- Front end of a servo motor's body: bolts it to the machine and holds the front bearing. 8,000 a year.
- Datum: machine face z = 0, positive into the motor; x, y from the shaft axis, seen from the rear.
- Machine: 100 mm square, four M8 screws with 16 mm washers on a 115 circle, on the diagonals.
- A bearing shield enters from the front: rim 94.97 across with its shoulder at z = 6, hub 70.3 across to z = 22 with an O-ring. Four M4 screws on a 79 circle, on the diagonals, reach z = 13.5.
- Bearing outer ring, 62 across: its rear face, at z = 23, is clamped against this part with 8 kN.
- Housing: end face at z = 18, bore 90.4, M5 bolts at (±44.2, ±26), 3 mm dowel at (20, 46).
- A 48.6 mm rotor passes through. Winding parts start at z = 30; outside radius 40, at 27.5.
- Peak torque 14.7 N m; bearing load 672 N; IP65.

The part joins three round fits to a square plate, so I die-cast it in A380 and turn the seats.

The bearing settles the middle. A lip with a 54 mm bore stops the outer ring at z = 23 and still passes the rotor. It is 5 mm thick: 8 kN, 6.2 mm inside its root on a 70.4 mm circle, bends it with about 54 MPa, a third of the alloy's yield. The shield's seat lies at z = 6.3, 0.3 mm deeper than its shoulder, so the screws load the bearing and not the seat.

The plate is 10 mm thick. Behind it, the body's corners are cut back for the M8 washers. A 90.33 mm spigot with an O-ring groove centres and seals the housing.

Solid metal between these fits would be thick and slow to cast. Pockets from both sides leave a 3.7 mm web, with 11 mm wide bosses kept for the face screws. Their M4 threads are 9 mm deep and the M5 threads 12 mm, since aluminium threads need length.

The part in FreeCAD (millimetres):

```python
"""Flange."""

import math
import FreeCAD as App
import Part
from FreeCAD import Vector

FRAME = 100
FLANGE_T, FLANGE_R, FLANGE_CHAMFER = 10, 8, 1
MOUNT_PCD, MOUNT_HOLE = 115, 9
PILOT_D = 95
DIAGONALS = (45, 135, 225, 315)
SLIP, SPIGOT_PLAY = 0.03, 0.07  # what the shield's rim is under 95; the play of the spigot in the housing (H7/f7) and of that rim (F7/h7)
LEAD_IN = 0.5
DRAFT, CORE_DRAFT, CAST_R = 1.5, 3, 0.8
TAP_DRILL = {3: 2.5, 4: 3.3, 5: 4.2, 8: 6.8}
PITCH = {3: 0.5, 4: 0.7, 5: 0.8, 8: 1.25}
DRILL_POINT = 140
GROOVE_W = 2
GROOVE_DEPTH = 1.2
SPIGOT_L, GROOVE_FROM_ROOT = 6, 1.8
HOUSING_FRONT = 18
NOTCH, NOTCH_R, LOBE_R = 32.3, 8.3, 2  # corner reliefs for M8 screws on ISO 7089 washers
LOBE = (44.2, 26)
BOLT_AT = [(i * LOBE[0], j * LOBE[1]) for i in (1, -1) for j in (1, -1)]
COVER_SCREW_AT = [(y, x) for x, y in BOLT_AT]
DOWEL_AT = (20, 46)
DOWEL_D = 3
DOWEL_IN = 5
AXIS = (Vector(0, 0, 0), Vector(0, 0, 1))


def polar(radius, angle):
    return radius * math.cos(math.radians(angle)), radius * math.sin(math.radians(angle))


FRONT_BEARING, FRONT_BEARING_Z = (30, 62, 16), 7  # 6206
FRONT_BEARING_END = FRONT_BEARING_Z + FRONT_BEARING[2]
NARROW_RIB = 4
POCKET_DRAFT = 5
FACE_SCREW_PCD = 79
FACE_SCREW_AT = [polar(FACE_SCREW_PCD / 2, a) for a in DIAGONALS]
SHIELD_SEAT = 6
HUB_BORE = 70.4
RING_RELIEF = (54, 0.8)
FRONT_REGISTER = 90.4
FLANGE_WEB, FLANGE_ROOM_D, FLANGE_BOSS_D = 17.5, 84.4, 11
FLANGE_END = HOUSING_FRONT + SPIGOT_L
LOBE_CORE, SEAT_POCKET_R, SEAT_POCKET_DEPTH = (7, 13), (38.5, 46.5), 7.5
FACE_THREAD, BOLT_THREAD = 9, 12
SHIELD_BORE = PILOT_D - SLIP + SPIGOT_PLAY  # F7, since the shield's rim is h7
CLAMP_GAP, CUP_D, LIP_BORE, LIP_END = 0.3, 79, RING_RELIEF[0], FRONT_BEARING_END + 5
FLANGE_SEAT = SHIELD_SEAT + CLAMP_GAP
FLANGE_BORE = [(SHIELD_BORE + 0.6, 0), (SHIELD_BORE, 0.3), (SHIELD_BORE, FLANGE_SEAT), (HUB_BORE + 1, FLANGE_SEAT), (HUB_BORE, FLANGE_SEAT + 1), (HUB_BORE, FRONT_BEARING_END),
               (LIP_BORE + 2 * LEAD_IN, FRONT_BEARING_END), (LIP_BORE, FRONT_BEARING_END + LEAD_IN), (LIP_BORE, LIP_END)]


def spigot(register, root, way):
    """Contour of a spigot that stands on z = root and points the given way, from its tip."""
    tip = root + way * SPIGOT_L
    return [(register - 2 * LEAD_IN, tip), (register - SPIGOT_PLAY, tip - way * LEAD_IN), (register - SPIGOT_PLAY, root)]


def groove_z(root, way):
    """Middle of the O-ring groove of that spigot."""
    return root + way * (GROOVE_FROM_ROOT + GROOVE_W / 2)


COVER_DRAFT = 1


def half_section(contour):
    """The closed half section through these (diameter, z), to revolve about z."""
    points = [Vector(d / 2, 0, z) for d, z in contour]
    return Part.Face(Part.makePolygon(points + points[:1]))


def to_axis(contour):
    """The half section between a contour and the axis."""
    return half_section([(0, contour[0][1]), *contour, (0, contour[-1][1])])


def ring_section(inner, outer, z0, z1):
    return half_section([(inner, z0), (outer, z0), (outer, z1), (inner, z1)])


def o_ring_groove(register, z):
    return ring_section(register - 2 * GROOVE_DEPTH, register, z - GROOVE_W / 2, z + GROOVE_W / 2)


def drill_depth(size, thread):
    return round(thread + 2 * PITCH[size], 1)


def blind_hole(size, thread, core=None):
    """A tapped or reamed hole, down from z = 0: its full size, the core hole and the drill's point."""
    core, deep = core or TAP_DRILL[size], drill_depth(size, thread)
    point = core / 2 / math.tan(math.radians(DRILL_POINT / 2))
    section = half_section([(0, 0), (size, 0), (size, -thread), (core, -thread), (core, -deep), (0, -deep - point)])
    return section.revolve(*AXIS, 360)


def draft_inset(height, taper):
    return height * math.tan(math.radians(taper))


def arc(centre, radius, start, end, z):
    """The arc at height z from one angle to the other."""
    points = []
    for angle in (start, (start + end) / 2, end):
        x, y = polar(radius, angle)
        points.append(Vector(centre[0] + x, centre[1] + y, z))
    return Part.Arc(*points).toShape()


def joined(arcs):
    """The closed wire through these arcs, with straight lines across the gaps."""
    edges = []
    for edge, following in zip(arcs, arcs[1:] + arcs[:1]):
        edges.append(edge)
        start, end = edge.Vertexes[-1].Point, following.Vertexes[0].Point
        if start.distanceToPoint(end) > 1e-6:
            edges.append(Part.LineSegment(start, end).toShape())
    return Part.Wire(edges)


def plate_outline(z, inset=0):
    """The rounded square of the flange plate."""
    reach = math.sqrt(2) * (FRAME / 2 - FLANGE_R)
    return joined([arc(polar(reach, a), FLANGE_R - inset, a - 45, a + 45, z) for a in DIAGONALS])


def body_outline(z, inset=0):
    """The square body with its four corner reliefs."""
    side, lobe, relief = FRAME / 2 - LOBE_R, NOTCH - LOBE_R, NOTCH + NOTCH_R
    arcs = []
    for turn in (0, 90, 180, 270):
        for x, y, radius, start, end in ((side, lobe, LOBE_R - inset, 0, 90),
                                         (relief, relief, NOTCH_R + inset, 270, 180),
                                         (lobe, side, LOBE_R - inset, 0, 90)):
            centre = polar(math.hypot(x, y), math.degrees(math.atan2(y, x)) + turn)
            arcs.append(arc(centre, radius, start + turn, end + turn, z))
    return joined(arcs)


def sector_outline(radii, ribs, corner, z, inset=0):
    """One pocket between two radii, from the rib at 0 degrees to the rib at 45 degrees."""
    # the corners' centres lie on these radii
    inner, outer = radii[0] + corner, radii[1] - corner
    first, second = ribs[0] / 2 + corner, ribs[1] / 2 + corner
    inner_from, inner_to = math.degrees(math.asin(first / inner)), 45 - math.degrees(math.asin(second / inner))
    outer_from, outer_to = math.degrees(math.asin(first / outer)), 45 - math.degrees(math.asin(second / outer))
    r = corner - inset
    return joined([
        arc(polar(outer, outer_from), r, -90, outer_from, z),
        arc((0, 0), outer + r, outer_from, outer_to, z),
        arc(polar(outer, outer_to), r, outer_to, 135, z),
        arc(polar(inner, inner_to), r, 135, inner_to + 180, z),
        arc((0, 0), inner - r, inner_to, inner_from, z),
        arc(polar(inner, inner_from), r, inner_from + 180, 270, z),
    ])


def sectors(radii, narrow_rib, wide_rib, corner, z0, z1, taper):
    """Pockets between two radii, parted by ribs on the axes and on the diagonals."""
    inset = draft_inset(abs(z1 - z0), taper)
    pockets = []
    for start, ribs in ((0, (narrow_rib, wide_rib)), (45, (wide_rib, narrow_rib))):
        pocket = Part.makeLoft([sector_outline(radii, ribs, corner, z0), sector_outline(radii, ribs, corner, z1, inset)], True, True)
        pockets += [pocket.rotated(*AXIS, start + turn) for turn in (0, 90, 180, 270)]
    return pockets


def edges_at(part, z):
    return [e for e in part.Edges if e.BoundBox.ZMin > z - 0.01 and e.BoundBox.ZMax < z + 0.01]


flange = Part.makeLoft([plate_outline(FLANGE_T), plate_outline(0, draft_inset(FLANGE_T, COVER_DRAFT))], True, True)
flange = flange.makeChamfer(FLANGE_CHAMFER, edges_at(flange, 0))

# body and spigot
body_inset = draft_inset(HOUSING_FRONT - FLANGE_T, DRAFT)
body = Part.makeLoft([body_outline(FLANGE_T), body_outline(HOUSING_FRONT, body_inset)], True, True)
flange = flange.fuse(body).removeSplitter()
flange = flange.fuse(to_axis(spigot(FRONT_REGISTER, HOUSING_FRONT, 1)).revolve(*AXIS, 360)).removeSplitter()
flange = flange.cut(o_ring_groove(FRONT_REGISTER, groove_z(HOUSING_FRONT, 1)).revolve(*AXIS, 360))

# the cup with the bearing's lip, cored out round it between the bosses of the face screws
cup_h = LIP_END - FLANGE_END
cup = Part.makeCone(CUP_D / 2, CUP_D / 2 - draft_inset(cup_h, CORE_DRAFT), cup_h, Vector(0, 0, FLANGE_END))
flange = flange.fuse(cup).removeSplitter()
flange = flange.cut(sectors((CUP_D / 2, FLANGE_ROOM_D / 2), NARROW_RIB, FLANGE_BOSS_D, 1, FLANGE_END, FLANGE_WEB, CORE_DRAFT))
core_r, core_depth = LOBE_CORE[0] / 2, LOBE_CORE[1]
flange = flange.cut([Part.makeCone(core_r - draft_inset(core_depth, CORE_DRAFT), core_r, core_depth, Vector(x, y, HOUSING_FRONT - core_depth))
                     for x, y in COVER_SCREW_AT])
flange = flange.cut(to_axis(FLANGE_BORE).revolve(*AXIS, 360))
flange = flange.cut(sectors(SEAT_POCKET_R, NARROW_RIB, FLANGE_BOSS_D, 2, FLANGE_SEAT, FLANGE_SEAT + SEAT_POCKET_DEPTH, POCKET_DRAFT))
for floor in (FLANGE_SEAT + SEAT_POCKET_DEPTH, HOUSING_FRONT - LOBE_CORE[1]):
    flange = flange.makeFillet(CAST_R, edges_at(flange, floor))

holes = [Part.makeCylinder(MOUNT_HOLE / 2, FLANGE_T + 2, Vector(*polar(MOUNT_PCD / 2, a), -1)) for a in DIAGONALS]
face_hole = blind_hole(4, FACE_THREAD).rotated(Vector(0, 0, 0), Vector(0, 1, 0), 180)
holes += [face_hole.translated(Vector(x, y, FLANGE_SEAT)) for x, y in FACE_SCREW_AT]
bolt_hole = blind_hole(5, BOLT_THREAD)
holes += [bolt_hole.translated(Vector(x, y, HOUSING_FRONT)) for x, y in BOLT_AT]
holes.append(blind_hole(DOWEL_D, DOWEL_IN, core=DOWEL_D - 0.2).translated(Vector(*DOWEL_AT, HOUSING_FRONT)))
flange = flange.cut(holes)

result = flange
Part.show(result)
```
